On a handling arm's slew drive, a spur pinion sits on a splined motor shaft and has to be held against the shaft's collar by one M10 screw in the shaft's end; this part passes the screw's clamp, 15 kN, to the pinion. The pinion's bore is 36 mm between splines and 40 mm across their grooves, its tooth roots lie on 67.5 mm, and the shaft ends 1 mm inside the pinion's face. A guard plate lies 24 mm beyond that face and the screw's head takes 10 mm of the gap; the teeth give no end thrust, the space is greasy, and twelve are needed a year.

The shaft's end stands back, so this disc rests only on the pinion and must bridge a 40 mm mouth. An ordinary M10 washer would fall into it. I turn a disc of 54 mm, which bears on a ring almost 7 mm wide outside the splines and still stays inside the tooth roots, clear of the mating gear.

The clamp bends it like a small plate. Across a diameter the moment is about 15,000 N / π x 12 mm = 57,000 N mm. At 6 mm thick and with the 11 mm hole taken off, the section gives 258 mm³, so the stress is about 220 MPa. C45 stands that without hardening, but only if the screw is tightened to 25 N m and no more. The screw is of class 10.9, and its usual 70 N m would clamp with about 43 kN: that makes 640 MPa, about twice C45's yield point, and dishes the disc. With the screw's head the stack is 16 mm high, which leaves 8 mm to the guard plate. The edges get 0.5 mm chamfers.

The part in CadQuery (millimetres):

```python
"""Pinion washer."""

import cadquery as cq

CLEAR = {3: 3.4, 4: 4.5, 5: 5.5, 6: 6.6, 8: 9, 10: 11, 12: 13.5, 16: 17.5}

outside = 54
bore = CLEAR[10]
length = 6
edge = 0.5

ring = (
    cq.Workplane("XY")
    .circle(outside / 2)
    .circle(bore / 2)
    .extrude(length)
    .edges("%CIRCLE")
    .chamfer(edge)
)

result = ring
```
